- Closes the underside of a 36 g quadcopter and must come off for service. Datum: body centre, underside z = 0, nose toward -y.
- The body's walls are 1 mm thick. Sixteen ledges on them, 2 mm wide and 0.4 mm proud, have their tops at z 6.15.
- Four screw bosses at x ±23.8, y ±12.4 end at z 2.2. Screws are 1.2 x 3 mm with heads 2.3 x 1 mm.
- Two sliding latch bars have their undersides at z 3.1 and need support. Their pads, 20 mm long at x ±27, y 0, are pressed 1.4 mm inward, or up to 2 mm if a latch tooth sticks, and need room for that travel and for a fingertip.
- Eight notches in the body's walls run from the rim up to z 7.7: four 4.2 mm wide at x ±15.2, y ±27.2, and four 2.2 mm wide at x ±12.7, y ±17.2. The cover must close them up to z 6.7; the rest are vents.
- A 6.5 mm square camera, axis at z 3.9, ends at y -37.1 and must be kept forward.
- Openings: a 4.6 mm button at y 32.3; a 7.5 x 2.45 mm charge socket at y 26; five indicator lights at x ±7.6, y 19.5; x ±5.2, y -26.9; and x 0, y 37.8.
- The electronics inside need air.
- 100,000 a year, used indoors.

A flat ABS moulding, 0.9 mm thick, is enough, because the body carries the flight loads. Screws alone would leave the long, thin edge gaping between them, so sixteen hooks hold it and four screws secure it.

Each hook is 0.95 mm thick at its root and bends 0.38 mm over about 5.7 mm, a strain of 1.7 %. Its barb slopes at 45° underneath, so that the cover can be pried off once the screws are out. A slope of 30° could lock instead: it slides off its ledge only if friction is below tan 30° = 0.58, and ABS on ABS reaches 0.6 or more. At 45° the limit is 1.0, and the lower corner of the barb's tip lies at z 6.56. Notches in the edge let the mould reach the barbs without slides.

The screw wells are 1.3 mm deep and sink the 1 mm heads. Ribs ending at z 3.0 carry the latch bars with 0.1 mm of play. The camera lies in a shallow bed, and a sloping rib behind it wedges it forward. Seventeen slots of 1.2 x 4 mm let air in.

CAD program (FreeCAD, mm):

```python
"""Bottom cover."""

import math
import FreeCAD as App
import Part
from FreeCAD import Vector

MOTOR_X, MOTOR_Y = 27, 45
SWEEP = 20  # each pod folds along a line swung this far from x
TOP = 8.7
RIM = 0.6
SKIN = 0.9
WALL = 1.0
RIB_DRAFT, PLAY = 0.6, 0.15
FLANK, FLANK_Y, WAIST, WAIST_Y = 27, 14, 23.2, 27.5
SLOT_END, SLOT_OUT, SLOT_IN, SLOT_KNEE_V = 17.2, 15.1, 10.3, -9.8
SPINE = [(10.2, 24, 14), (5.6, 33.5, 12)]  # flank of nose and tail: x, y, radius
NOSE_HALF, NOSE_NECK, NOSE_Y, TAIL_NECK, TAIL_Y = 4.75, 37.5, 42.6, (3.9, 39.3), 42.6
LENS_Z = 3.9
CHIN_DEPTH = 1.4
CUP_BACK = -5.2
POCKET_V = 4.45
POCKET_END = -16.1
WINDOW_U = (-15.2, -7.5)  # latch window in the pocket wall
HOOKS = [(26.6, 15.4), (15.2, 22), (6.3, 32.5), (23.5, 34.5)]
HOOK_W = 2
LEDGE_Z = 6.15
LEDGE = 0.4
BARB = 0.38
HOOK_TOP = 7.4
BARB_SLOPE = math.tan(math.radians(45))  # well above the friction of ABS on ABS, so that the hooks let go
HOOK_ROOT, BARB_Z = WALL + LEDGE + 0.14, LEDGE_Z + BARB * BARB_SLOPE + 0.03
VENTS = [((15.2, 27.2), 4.2), ((12.7, SLOT_END), 2.2)]
VENT_SILL = 6.7
PAD_TRAVEL = 2
LATCH_Z = (3.1, 6.4)
LATCH_PLAY = 0.1
PAD_X = 27
PAD_HALF = 10
PAD_T = 1.3
RECESS_X = 25.8
WEB_X = 21.7
BEARER_Y = 7.2
BLOCK_U, BLOCK_V = (-13.5, -10.7), (-6, -4.75)
RIB_Z = 3
SCREW_CLEAR = 1.5
WELL_D = 2.6
WELL_DEPTH = 1.3
COVER_SCREW = (23.8, 12.4)
CAMERA_W = 6.5
CAMERA_L = 3
CAMERA_Y = -40.1
BUTTON_Y = 32.3
BUTTON_D = 4.6
FLIGHT_LED, VIDEO_LED, CHARGE_LED, LED_HOLE = (7.6, 19.5), (5.2, -26.9), (0, 37.8), 1.6
GRILLE, GRILLE_PITCH, GRILLES = (1.2, 4), 2.6, [(10.5, 8), (-18.5, 6), (-25.5, 3)]  # slot, pitch, and y and count of each row
USB_Y = 26
USB_OPENING = (8.2, 3.2)
SIN, COS = math.sin(math.radians(SWEEP)), math.cos(math.radians(SWEEP))
CORNER = App.Placement(Vector(MOTOR_X, MOTOR_Y, 0), App.Rotation(Vector(0, 0, 1), SWEEP))


def plan(u, v):
    """x and y of a point of the rear left corner."""
    return MOTOR_X + u * COS - v * SIN, MOTOR_Y + u * SIN + v * COS


def both_sides(half):
    """Corners of a whole outline from those of its +x half."""
    return half + [(-c[0], *c[1:]) for c in reversed(half)]


def outline(corners, inset=0.0):
    """A wire through corners (x, y) or (x, y, radius), anticlockwise, set in by inset."""
    points, ends = [Vector(c[0], c[1], 0) for c in corners], []
    for before, point, after, corner in zip(points[-1:] + points, points, points[1:] + points[:1], corners):
        come, go = (point - before).normalize(), (after - point).normalize()
        turn = math.atan2(come.cross(go).z, come.dot(go))
        point = point + Vector(-come.y - go.y, come.x + go.x, 0) * (inset / (1 + come.dot(go)))
        radius = max(corner[2] - inset * math.copysign(1, turn), 0.4) if len(corner) > 2 else 0
        reach = radius * math.tan(abs(turn) / 2)
        middle = point
        if reach > 0:
            middle = point + (go - come).normalize() * (radius / math.cos(turn / 2) - radius)
        ends.append((point - come * reach, middle, point + go * reach))
    edges = []
    for here, there in zip(ends, ends[1:] + ends[:1]):
        if (here[0] - here[2]).Length > 1e-6:
            edges.append(Part.Arc(*here).toShape())
        edges.append(Part.LineSegment(here[2], there[0]).toShape())
    return Part.Wire(edges)


def oblong(x0, x1, y0, y1, z0, z1):
    return Part.makeBox(x1 - x0, y1 - y0, z1 - z0, Vector(x0, y0, z0))


def rib(x0, x1, y0, y1, tip, root):
    """A rib or boss of that size at its tip."""
    grow = (tip - root) * math.tan(math.radians(RIB_DRAFT))
    # the wedge tapers along its y, which is then turned up to z
    solid = Part.makeWedge(x0 - grow, root, -y1 - grow, -y1, x0,
                           x1 + grow, tip, -y0 + grow, -y0, x1)
    solid.rotate(Vector(0, 0, 0), Vector(1, 0, 0), 90)
    return solid


def along(profile, x0, x1):
    """A profile of (y, z) points extruded along x."""
    points = [Vector(x0, y, z) for y, z in profile]
    return Part.Face(Part.makePolygon(points + points[:1])).extrude(Vector(x1 - x0, 0, 0))


def slot(x, y, width, length):
    """A round-ended slot along y."""
    r, h = width / 2, (length - width) / 2
    a, b = Vector(x + r, y - h, 0), Vector(x + r, y + h, 0)
    c, d = Vector(x - r, y + h, 0), Vector(x - r, y - h, 0)
    return Part.Wire([
        Part.LineSegment(a, b).toShape(),
        Part.Arc(b, Vector(x, y + h + r, 0), c).toShape(),
        Part.LineSegment(c, d).toShape(),
        Part.Arc(d, Vector(x, y - h - r, 0), a).toShape(),
    ])


def placed(where, shape):
    shape = shape.copy()
    shape.Placement = where.multiply(shape.Placement)
    return shape


def mirrored(solid, normal):
    """The solid mirrored through the origin's plane; the compound keeps its Placement out of the mirroring."""
    return Part.Compound([solid]).mirror(Vector(0, 0, 0), normal).Solids[0]


def pair(*solids):
    return [s for one in solids for s in (one, mirrored(one, Vector(1, 0, 0)))]


def four(*solids):
    return [s for one in pair(*solids) for s in (one, mirrored(one, Vector(0, 1, 0)))]


def body_corners(nose, tail):
    """The outline of the body at its roof."""
    quarter = [(FLANK, FLANK_Y, 12), (WAIST, WAIST_Y, 25), plan(CUP_BACK + 0.6, -POCKET_V), (*plan(POCKET_END, -POCKET_V), 0.5), (*plan(POCKET_END, SLOT_KNEE_V), 4),
               (SLOT_OUT, SLOT_END, 1.2), (SLOT_IN, SLOT_END, 1.2), *SPINE]
    front = [(c[0], -c[1], *c[2:]) for c in reversed(quarter)]
    return both_sides([(NOSE_HALF, -nose, 0.5), (NOSE_HALF, -NOSE_NECK, 8), *front, *quarter, (*TAIL_NECK, 3), (NOSE_HALF, tail, 0.5)])


OUTSIDE = body_corners(NOSE_Y, TAIL_Y)
INSIDE = body_corners(NOSE_Y - CHIN_DEPTH, TAIL_Y)


def on_wall(x, y):
    """The place on the body's outline nearest to x, y: its x runs along the wall, its y inward."""
    target = Part.Vertex(x, y, 0)
    edge = min(outline(OUTSIDE).Edges, key=lambda e: e.distToShape(target)[0])
    point = edge.distToShape(target)[1][0][0]
    way = edge.tangentAt(edge.Curve.parameter(point))
    return App.Placement(point, App.Rotation(Vector(0, 0, 1), math.degrees(math.atan2(way.y, way.x))))


def screw_points(at, both_ends=False):
    return [(sx * at[0], sy * at[1]) for sy in ((1, -1) if both_ends else (1,)) for sx in (1, -1)]


def cover_outline():
    return outline(INSIDE, WALL + 0.02)


def cover_hook():
    """A snap hook in the frame of its place on the wall; the barb slopes both ways, at 45° underneath, so that the cover pries off once its screws are out."""
    back = WALL + LEDGE + 0.08
    barb = WALL + LEDGE - BARB
    profile = [(HOOK_ROOT, SKIN), (HOOK_ROOT + SKIN + 0.05, SKIN), (back + SKIN, HOOK_TOP), (back + 0.2, HOOK_TOP), (barb, BARB_Z + 0.15), (barb, BARB_Z), (back, BARB_Z - (back - barb) * BARB_SLOPE)]
    return along(profile, -HOOK_W, HOOK_W).common(rib(0.1 - HOOK_W / 2, HOOK_W / 2 - 0.1, 0, 4, HOOK_TOP + 0.1, 0)).Solids[0]


def barb_reliefs():
    """Notches in the cover's edge, through which the mould forms the barbs."""
    return four(*(placed(on_wall(*at), oblong(-HOOK_W / 2 - 0.1, HOOK_W / 2 + 0.1, -0.5, HOOK_ROOT, -1, BARB_Z)) for at in HOOKS))


def make_bottom_cover():
    """The flat lid of the underside."""
    cover = Part.Face(cover_outline()).extrude(Vector(0, 0, SKIN))
    cover = cover.makeChamfer(0.2, [e for e in cover.Edges if e.CenterOfMass.z < 0.01])

    ribs = []
    for at, w in VENTS:  # tabs that close the wall notches up to the vents
        tab = rib(PLAY - w / 2, w / 2 - PLAY, 0.05, 0.05 + SKIN, VENT_SILL, RIM)
        foot = oblong(0.3 - w / 2, w / 2 - 0.3, 0.3, 1.8, RIM, SKIN + 0.6)
        ribs += four(placed(on_wall(*at), tab), placed(on_wall(*at), foot))
    sill = rib(WINDOW_U[0] + 0.25, BLOCK_U[1] - 1.2, BLOCK_V[0], BLOCK_V[1], LATCH_Z[0] - LATCH_PLAY, RIM)
    bearer = rib(WEB_X - 1, PAD_X - PAD_T - PAD_TRAVEL - 0.3, BEARER_Y, BEARER_Y + SKIN, LATCH_Z[0] - LATCH_PLAY, RIM)
    ribs += four(placed(CORNER, sill), bearer)  # carry the latch bar
    cover = cover.multiFuse(ribs).removeSplitter()

    cover = cover.cut(pair(oblong(RECESS_X - 0.3, FLANK, -PAD_HALF, PAD_HALF, -1, SKIN + 1)))  # room for the fingertip on each pad
    back = CAMERA_Y + CAMERA_L + 0.03
    cover = cover.cut(oblong(-NOSE_HALF, NOSE_HALF, -NOSE_Y, back, LENS_Z - CAMERA_W / 2, SKIN + 1))  # bed of the camera
    cover = cover.fuse(along([(back, RIM), (back + 1.1, RIM), (back + 1, RIB_Z - 0.8), (back + 0.4, RIB_Z - 0.8), (back, RIB_Z - 1.5)], -2, 2)).removeSplitter()  # wedges the camera forward
    cover = cover.cut(barb_reliefs())
    hook = cover_hook()
    cover = cover.multiFuse(four(*(placed(on_wall(*at), hook) for at in HOOKS))).removeSplitter()

    wells = screw_points(COVER_SCREW, True)  # screw wells
    cover = cover.multiFuse([Part.makeCylinder(WELL_D / 2 + SKIN, WELL_DEPTH + SKIN - 0.3, Vector(x, y, 0.3)) for x, y in wells]).removeSplitter()
    cover = cover.cut([Part.makeCylinder(WELL_D / 2, WELL_DEPTH, Vector(x, y, 0)) for x, y in wells])
    cover = cover.cut([Part.makeCylinder(SCREW_CLEAR / 2, TOP, Vector(x, y, -TOP / 2)) for x, y in wells])

    holes = [Part.makeCylinder(BUTTON_D / 2 + PLAY, SKIN, Vector(0, BUTTON_Y, 0))]
    w, h = USB_OPENING[0] / 2, USB_OPENING[1] / 2
    usb = outline([(-w, USB_Y - h, 0.6), (w, USB_Y - h, 0.6), (w, USB_Y + h, 0.6), (-w, USB_Y + h, 0.6)])
    holes.append(Part.Face(usb).extrude(Vector(0, 0, SKIN)))
    for x, y in [*screw_points(FLIGHT_LED), *screw_points(VIDEO_LED), CHARGE_LED]:
        holes.append(Part.makeCylinder(LED_HOLE / 2, SKIN, Vector(x, y, 0)))
    for y, count in GRILLES:
        for i in range(count):
            x = (i - (count - 1) / 2) * GRILLE_PITCH
            holes.append(Part.Face(slot(x, y, *GRILLE)).extrude(Vector(0, 0, SKIN)))
    return cover.cut(holes).removeSplitter()


result = make_bottom_cover()
Part.show(result)
```
